Between a swivel unit's flange and its fixed bearing ring we have to keep grease in and coolant out, to IP65.

The datum is a shoulder in the bearing ring. Above it the ring's bore is 56 mm and 2.3 mm deep. The flange inside is ground to 50 mm and swings through up to 96 degrees at 180 degrees a second. A cap covers the gap from 2.6 mm up. A steel ring, 52.8 mm inside, 54.4 mm outside and 1.3 mm high, belongs inside this part to bear the grip of the bore; it starts 0.2 mm below the datum. The part goes in from above, over the flange, just before the cap. On the way it passes the cap's groove in the flange, 48.8 mm across and 1.6 mm wide, which a fitting sleeve covers. The unit makes only 5.95 N m, so drag should be a few per cent of that at most. Plan for 1,500 a year.

Drag and tightness pull against each other here, so grip and sealing are kept apart. The outer band is 56.3 mm in a 56 mm bore and holds by its press. The steel ring behind it takes most of that squeeze, and the lower lip stays free of it. The steel ends 0.8 mm below the band's top, so some of the squeeze reaches the upper lip.

The lips are slim: they reach 0.7 mm inward, about 0.9 mm on the slant, and along the axis they are 0.6 mm thick at the root and 0.3 mm at the tip. At 49.6 mm they press on the 50 mm flange by 0.2 mm a side and bend easily. I estimate 0.15 N m of drag, still to be tested. If the band's whole 0.15 mm a side reached the upper lip, that lip would press by 0.35 mm, and the drag would be 0.15 x (0.2 + 0.35) / 0.4 = 0.21 N m, still under 4% of the unit's 5.95 N m. Two lips, 1.3 mm apart, hold grease between them.

Both lean upward, toward the outside. Spray presses them shut, and they trail as the seal is pushed down over the flange.

The material is FKM for the coolant, pressed on to the primed steel ring. The ring's foot stands 0.2 mm out of the rubber and centres it in the mould.

The model, in build123d:

```python
"""Lip seal. Two lips on the flange, with grease between them. Both lean outward: spray presses them shut, and they trail as the seal goes on.
z = 0 is the unit's underside; the shoulder in the bearing ring, the brief's datum, is at z = 43.7."""

import math
from build123d import *

LEAD_IN = 0.5
FLANGE_D = 50
LIP_SEAT_D, LIP_Z0 = 56, 43.7
LIP_L, LIP_RISE, LIP_ROOT, LIP_TIP, LIP_PITCH, LIP_PRESS = 0.7, 0.7, 0.6, 0.3, 1.3, 0.2  # slim slanted lips bend, and lie lightly on the flange
LIP_BAND_H, LIP_BAND_PRESS, LIP_BAND_BEVEL = LIP_PITCH + LIP_ROOT, 0.15, 30  # the rubber round the core grips the seat; ISO 6194-1 allowance
LIP_CORE_ID, LIP_CORE_OD, LIP_CORE_Z0, LIP_CORE_Z1 = 52.8, 54.4, 43.5, 44.8  # its foot stands out of the rubber, and centres it in the mould
UP = (Align.CENTER, Align.CENTER, Align.MIN)


def tan(degrees):
    return math.tan(math.radians(degrees))


def half_section(points):
    """Half the section of a round piece, from (diameter, z); a third number is the radius of the arc that ends there."""
    with BuildSketch(Plane.XZ) as sketch:
        with BuildLine():
            for a, b in zip(points, points[1:] + points[:1]):
                ends = (a[0] / 2, a[1]), (b[0] / 2, b[1])
                RadiusArc(*ends, b[2]) if len(b) > 2 else Line(*ends)
        make_face()
    return sketch.sketch


def make_seal_core():
    """The steel ring in the lip seal: it bears most of the seat's grip, and keeps it off the lower lip."""
    with BuildPart() as core:
        with Locations((0, 0, LIP_CORE_Z0)):
            Cylinder(LIP_CORE_OD / 2, LIP_CORE_Z1 - LIP_CORE_Z0, align=UP)
            Hole(LIP_CORE_ID / 2)
    return core.part


outside, lip, top = LIP_SEAT_D + 2 * LIP_BAND_PRESS, FLANGE_D - 2 * LIP_PRESS, LIP_Z0 + LIP_BAND_H
root, rim = lip + 2 * LIP_L, outside - 2 * LEAD_IN * tan(LIP_BAND_BEVEL)
with BuildPart() as seal:
    revolve(half_section([(root, LIP_Z0), (rim, LIP_Z0), (outside, LIP_Z0 + LEAD_IN), (outside, top - LEAD_IN), (rim, top), (root, top)]), Axis.Z)
    for z in (LIP_Z0, LIP_Z0 + LIP_PITCH):
        revolve(half_section([(root, z), (root, z + LIP_ROOT), (lip, z + LIP_RISE + LIP_TIP), (lip, z + LIP_RISE)]), Axis.Z)
    add(make_seal_core(), mode=Mode.SUBTRACT)

result = seal.part
```
